This is the right half of the cover over an appliance's tower, which holds mains parts. Datum: x from the centre seam, y rearward, z from the floor, mm.

- Ends at x 0 (left half), y 290 (rear cover) and z 300 (deck).
- Outside, shared with neighbours: side at x 216, leaning in 2.1°; roof radius 355, crest at y 278, z 509; front at y 150, leaning back 1°.
- Front stays open to x 176, z 460.
- Fixed to posts at (14, 172) and (92, 172), tops at z 474.
- Touch panel 98 × 64 × 3.4, flush in the roof at (70, 235); its edges lean in 10° toward an underside of 97.2 × 63.2. Its board, 80 × 46, lies beneath.
- Detergent cartridge stands in it: x 142–190, y 212–285, bottom z 412, sloping up from y 241 to (285, 470). Its slit valve at (161, 226), from z 410.5 to 418, must open on insertion and feed a soft tube below.
- Damp room, detergent drips. 30,000 a year.

Mains parts underneath call for a flame-retardant grade, and the visible roof for a good surface. ABS V0 gives both and moulds well at a wall of 2.5 mm.

The cartridge's well is part of the shell, so detergent spilled in it can't reach the electrics. Drips on the roof still can: the joints at x 0 and y 290 are plain gaps of 0.6 mm. Before the shell is made, its roof must lap over both neighbours by 4 mm, with a lip 1 mm thick in a rebate of theirs 1.3 mm deep, bedded in neutral-curing silicone: the roof is all but level across the joints, and a dry lap would draw the drips through. The well follows the cartridge's sloping underside with 0.4 mm of side play at the floor and widens upward for draft. From its floor rises a hollow spike, 11 mm high and 5 mm thick, which pushes the slit valve open. It goes on to 12 mm below the floor's upper face as a spigot for the tube. No separate fitting has to be sealed.

The touch panel lies in a recess with a ledge for bonding. The opening inside, about 85 × 51 mm, lets the board through. Two bosses hang from the roof to the posts' tops and take screws from below, so none shows outside. With plain roots the bosses would show as sink marks: their walls are 2.4 mm thick there, where a visible roof of 2.5 mm bears about 1.5. So each has a groove round its root in the roof's underside, 2 mm wide and 0.75 mm deep, with corners of 0.5 mm. The groove alone would hardly thin the root, so the screw's hole goes up just as far, and its end slants with the roof. The largest ball that fits in the root is then about 2.9 mm across. A rib of 1.5 mm with corners of 0.6 mm takes one of 3.0 mm, and a plain boss whose hole stops under the roof one of 3.5 mm. A slide in the tool shuts the open front, and inside corners between walls are rounded to 1.2 mm, or to 0.6 mm round the well's mouth and the panel's recess. The spike's roots are still sharp and need 0.6 mm too.

The part in CadQuery (millimetres):

```python
"""Shell right. Carries the touch lens and the cartridge's well, with the hollow spike that opens the cartridge."""

import math
import cadquery as cq

SKIN = 2.5
GAP = 0.3  # between mouldings that don't bear on each other
INSIDE_R, ROOT_R = 1.2, 0.6  # inside corners between walls, and those round the well's mouth and the lens's seat
GATE_RELIEF = 1  # the depth of a pocket that clears a gate's vestige
DECK_Z, TOP_Z, TOWER_HALF, LEAN = 300, 509, 216, 2.1
FRONT_Y = 150
CREST_Y = 278
SEAM_Y = 290
TOP_R = 355
EDGE_R = 24
RECESS_X0 = -22
RECESS_Z = 460
LENS_X, LENS_Y, LENS_W, LENS_L, LENS_T = 70, 235, 98, 64, 3.4
LENS_GATE = (LENS_W / 2 - 5, 0, -LENS_T)
CARTRIDGE_X0 = 142
CARTRIDGE_SEAM = 161
CARTRIDGE_X1 = 190
CARTRIDGE_Y0 = 212
CARTRIDGE_Y1 = 285
WELL_FLOOR = 410.5
CARTRIDGE_SLOPE = ((241, 412), (285, 470))
SPIKE_Y = 226
SHELL_SCREWS = [(14, 172, 474), (92, 172, 474)]  # x, y, height of the joint
BAY_X = 174
BOSS_D = 7.4
SINK_W, SINK_DEPTH, SINK_R = 2, 0.75, 0.5  # the groove round a boss's root, against sink marks: width, depth, corners


def slope(degrees):
    return math.tan(math.radians(degrees))


def tapered(levels):
    """A body through rounded rectangles (z, x0, x1, y0, y1, corner radius)."""
    sections = []
    for z, x0, x1, y0, y1, r in levels:
        section = cq.Sketch().rect(x1 - x0, y1 - y0)
        if r > 0:
            section = section.vertices().fillet(r)
        sections.append(section.moved(cq.Location(cq.Vector((x0 + x1) / 2, (y0 + y1) / 2, z))))
    return cq.Workplane().placeSketch(*sections).loft(ruled=True)


def block(x0, x1, y0, y1, z0, z1, r=0, draft=0):
    """A block with these sizes at z0, whose sides lean in toward z1."""
    s = abs(z1 - z0) * slope(draft)
    return tapered([(z0, x0, x1, y0, y1, r), (z1, x0 + s, x1 - s, y0 + s, y1 - s, r and r - s)])


def pin(x, y, z0, z1, d, draft=0):
    """A round pin of diameter d at z0 that narrows toward z1."""
    length = abs(z1 - z0)
    start, direction = cq.Vector(x, y, z0), cq.Vector(0, 0, math.copysign(1, z1 - z0))
    if draft:
        solid = cq.Solid.makeCone(d / 2, d / 2 - length * slope(draft), length, start, direction)
    else:
        solid = cq.Solid.makeCylinder(d / 2, length, start, direction)
    return cq.Workplane(obj=solid)


def pilot(x, y, z0, z1, screw=3.5):
    """The cored hole for a thread-forming screw, from its mouth at z0."""
    return pin(x, y, z0, z1, 0.8 * screw + abs(z1 - z0) * slope(0.5) / 2, 0.5)


def prism(outline, start, end):
    """An outline on the YZ plane, drawn along x."""
    return cq.Workplane("YZ", origin=(start, 0, 0)).polyline(outline).close().extrude(end - start)


def half_width(z):
    return TOWER_HALF - (z - DECK_Z) * slope(LEAN)


def front_y(z):
    return FRONT_Y + (z - DECK_Z) * slope(1)


def top_z(y):
    return TOP_Z - TOP_R + math.sqrt(TOP_R**2 - (CREST_Y - y) ** 2)


def flanks(y0, y1, z0, z1, t=0):
    """The room between the tower's two leaning sides, less t."""
    return tapered([(z, t - half_width(z), half_width(z) - t, y0, y1, 0) for z in (z0, z1)])


def tower_body(t=0):
    """The arched top between the leaning sides, less t."""
    return (
        cq.Workplane("YZ", origin=(-300, CREST_Y, TOP_Z - TOP_R))
        .circle(TOP_R - t)
        .extrude(600)
        .intersect(flanks(-200, SEAM_Y + 10, 262, 550, t))
        .edges()
        .filter(lambda e: e.Center().z > 400 and abs(e.Center().x) > 190)
        .fillet(EDGE_R - t)
    )


LENS_AT = cq.Location(
    cq.Vector(LENS_X, LENS_Y, top_z(LENS_Y)),
    cq.Vector(1, 0, 0),
    math.degrees(math.asin((CREST_Y - LENS_Y) / TOP_R)),
)


def lens_blank(t=0):
    blank = block(-LENS_W / 2 - t + 0.4, LENS_W / 2 + t - 0.4, -LENS_L / 2 - t + 0.4, LENS_L / 2 + t - 0.4, -LENS_T - t, 2, 4 + t, -10)
    return blank.faces("<Z").edges().fillet(ROOT_R)


def lens_opening():
    """The opening in the lens's seat, with a pocket that clears the lens's gate."""
    x, y, z = LENS_GATE
    return block(-42, 42, -25, 25, -10, 0, 3, -10).union(pin(x, y, z - GATE_RELIEF, 0, 5, -10))


def well(t=0):
    """The cartridge's well, grown by t."""
    (y0, z0), (y1, z1) = CARTRIDGE_SLOPE
    body = block(CARTRIDGE_X0 - 0.4 - t, CARTRIDGE_X1 + 0.4 + t, CARTRIDGE_Y0 - 0.4 - t, CARTRIDGE_Y1 + 0.4 + t, WELL_FLOOR - t, TOP_Z + 5, 2 + t, -0.6)
    under = [
        (y0 + 0.5 + t / 2, WELL_FLOOR - t),
        (y0 + 0.5 + t / 2, z0 - 9),
        (y1 + 20, z0 - 9),
        (y1 + 20, z1 + 20 * (z1 - z0) / (y1 - y0) - 0.7 - 1.65 * t),
    ]
    body = body.cut(prism(under, 100, 220))
    return body.faces().filter(lambda f: f.normalAt().z < -0.5).edges().fillet(INSIDE_R + t)


def at_mouth(edge):
    """Whether an edge lies round the mouth of the cartridge's well."""
    c = edge.Center()
    return (
        CARTRIDGE_X0 - 6 < c.x < CARTRIDGE_X1 + 6
        and CARTRIDGE_Y0 - 6 < c.y < CARTRIDGE_Y1 + 6
        and edge.BoundingBox().zmin > 490
    )


def shell_body(t=0, cove=0):
    """The two shells' outside, less t; cove rounds the corners of the room within."""
    side = [(front_y(290) + t, 290), (320, 290), (320, 550), (front_y(550) + t, 550)]
    body = tower_body(t).intersect(prism(side, -260, 260))
    if cove:
        body = body.faces("<Y").edges().filter(lambda e: e.Center().z > DECK_Z).fillet(cove)
    body = body.cut(well(t))
    body = body.edges().filter(at_mouth).fillet(ROOT_R if cove else 2.5)
    body = body.cut(lens_blank(t + 0.1).val().moved(LENS_AT))
    if cove:
        roof = max(body.faces("%CYLINDER").vals(), key=lambda f: f.Area())
        body = body.newObject(roof.innerWires()[0].Edges()).fillet(ROOT_R)
    return body


def boss_room(x, y, z, below):
    """The room round a boss, which ends as a groove in the roof's underside."""
    top, end = top_z(y) + 1, z - 1
    return (
        pin(x, y, top, end, BOSS_D + 2 * SINK_W, -0.7)
        .cut(pin(x, y, top, end, BOSS_D, 0.7))
        .intersect(below)
        .faces(">Z")
        .edges()
        .fillet(SINK_R)
    )


def tower_shell():
    shell = (
        shell_body()
        .cut(shell_body(SKIN, INSIDE_R))
        .intersect(block(GAP, 260, 100, SEAM_Y - GAP, DECK_Z + GAP, 550))
        .cut(block(RECESS_X0, BAY_X + 2, 120, 170, 295, RECESS_Z, 0, 1))
    )
    below = tower_body(SKIN - SINK_DEPTH)  # grooves and screw holes go up into the roof as far as this
    for x, y, z in SHELL_SCREWS:
        shell = (
            shell.union(pin(x, y, top_z(y) - 1.4, z, BOSS_D))
            .cut(boss_room(x, y, z, below))  # also gives the boss its draft
            .cut(pilot(x, y, z, top_z(y)).intersect(below))
        )
    return shell


spike = (
    cq.Workplane("XZ", origin=(CARTRIDGE_SEAM, SPIKE_Y, WELL_FLOOR))
    .polyline([(0, -12), (2.1, -12), (2.5, -2), (2.5, 1), (2.4, 8), (1.8, 11), (0, 11)])
    .close()
    .revolve(360, (0, 0, 0), (0, 1, 0))
)

result = (
    tower_shell()
    .cut(lens_opening().val().moved(LENS_AT))
    .union(spike)
    .cut(pin(CARTRIDGE_SEAM, SPIKE_Y, WELL_FLOOR - 13, WELL_FLOOR + 12, 2.5, 0.6))
)
```
